Between a welding positioner's turning reducer and its big faceplate we need one connecting piece.

Heights are from the reducer's output face. The output is 130 mm across, with six M12 threads on a 100 mm circle; the reducer's fixed case ends 8 mm below its face. On top, at 26 mm, lies an insulating disc 240 mm across, and on that the faceplate. The plate is held by eight M8 screws on a 200 mm circle and located by two insulating dowels of 16 mm, opposite each other on the same circle. Nothing may stand above the 26 mm, or it would bridge the insulation.

A gauge with two 4 mm pins sets the turning axis to zero. One pin goes into the reducer's fixed seat, the other into the rim of this piece, 14 mm above the output face and a quarter turn from the dowels.

Plate and work weigh about 250 kg. At the worst tilt they give 500 N m of bending at the output face. The drive's peak torque is 1,234 N m. 150 a year.

The piece widens a 100 mm bolt circle to a 200 mm one within 26 mm of height. A solid disc of C45 does that stiffly. It is turned from a sawn round, then drilled, tapped, reamed and blackened.

The disc is 230 mm across and 20 mm thick at the rim, enough for the M8 threads to go right through. Under it a 150 mm boss has a recess 3 mm deep that centres on the 130 mm output, with 10 mm of wall round it. The boss stays 5 mm clear of the fixed case.

The M12 heads must not touch the insulation, so they are sunk 13 mm and lie 1 mm below the top. That leaves 13 mm of steel under them. Bending adds 4 × 500 / (6 × 0.1) = 3.3 kN to the worst screw, and torque asks 4.1 kN of friction at each.

The dowels sit in reamed holes 12 mm deep. The middle has a 50 mm bore. The gauge's hole is reamed 8 mm deep into the rim.

The model, in CadQuery:

```python
"""Plate hub, with the faceplate's side up.

z = 0 is the underside of the boss, 3 mm below the reducer's output face.
PLATE_Z, TURN_SEAT_Z, TURN_FLANGE_Z and HUB_Z count from the positioner's tilt axis instead.
"""

import cadquery as cq

PLATE_Z = 240
LEAD_IN = 0.5
CLEARANCE = {2.5: 2.9, 3: 3.4, 4: 4.5, 5: 5.5, 6: 6.6, 8: 9, 10: 11, 12: 13.5, 16: 17.5}  # ISO 273 medium
COUNTERBORE = {3: 6, 4: 8, 5: 10, 6: 11, 8: 15, 10: 18, 12: 20, 16: 30}
CYCLO_60 = {"face": 56, "carrier": 130, "out_pcd": 100, "out_m": 12, "out_n": 6, "wall": 40}
TURN_SEAT_Z = 97
TURN_FLANGE_Z = TURN_SEAT_Z + CYCLO_60["wall"]
HUB_D = 230
HUB_PCD = 200
INSULATOR_T = 6
PLATE_T = 15
PLATE_DOWEL = (16, 30)
PLATE_DOWEL_SEAT = 12


def reamed(plane, d, depth):
    """H7 holes for pins."""
    return (
        cq.Workplane(plane)
        .polyline([(0, 0), (d / 2, 0), (d / 2, -depth), (0, -depth - 0.3 * d)])
        .close()
        .revolve(360, (0, 0), (0, 1))
    )


HUB_Z = TURN_FLANGE_Z + CYCLO_60["face"] - 3
HUB_T = PLATE_Z - PLATE_T - INSULATOR_T - HUB_Z
PLATE_HUB_PROFILE = [
    (150 / 2 - LEAD_IN, 0),
    (150 / 2, LEAD_IN),
    (150 / 2, 9),
    (HUB_D / 2 - LEAD_IN, 9),
    (HUB_D / 2, 9 + LEAD_IN),
    (HUB_D / 2, HUB_T - LEAD_IN),
    (HUB_D / 2 - LEAD_IN, HUB_T),
    (50 / 2 + LEAD_IN, HUB_T),
    (50 / 2, HUB_T - LEAD_IN),
    (50 / 2, 3 + LEAD_IN),
    (50 / 2 + LEAD_IN, 3),
    (CYCLO_60["carrier"] / 2, 3),
    (CYCLO_60["carrier"] / 2, LEAD_IN),
    (CYCLO_60["carrier"] / 2 + LEAD_IN, 0),
]

part = cq.Workplane("XZ").polyline(PLATE_HUB_PROFILE).close().revolve(360, (0, 0), (0, 1))

# Clearance holes for the reducer's output screws, counterbored 13 deep
part = (
    part.faces(">Z")
    .workplane(origin=(0, 0, HUB_T))
    .polarArray(CYCLO_60["out_pcd"] / 2, 0, 360, CYCLO_60["out_n"])
    .cboreHole(CLEARANCE[CYCLO_60["out_m"]], COUNTERBORE[CYCLO_60["out_m"]], 13)
)

# Tapped M8 holes through the flange; threads stand at their major diameter
part = (
    part.faces(">Z")
    .workplane(origin=(0, 0, HUB_T))
    .polarArray(HUB_PCD / 2, 22.5, 360, 8)
    .hole(8)
)

# Dowel seats for the faceplate
dowel = reamed("XZ", PLATE_DOWEL[0], PLATE_DOWEL_SEAT)
for x in (-HUB_PCD / 2, HUB_PCD / 2):
    part = part.cut(dowel.translate((x, 0, HUB_T)))

# At an axis' zero, this hole and its fellow in the next link take the setting pin or the two-pin gauge together
part = part.cut(reamed("XY", 4, 8).translate((0, HUB_D / 2, 17)))

result = part
```
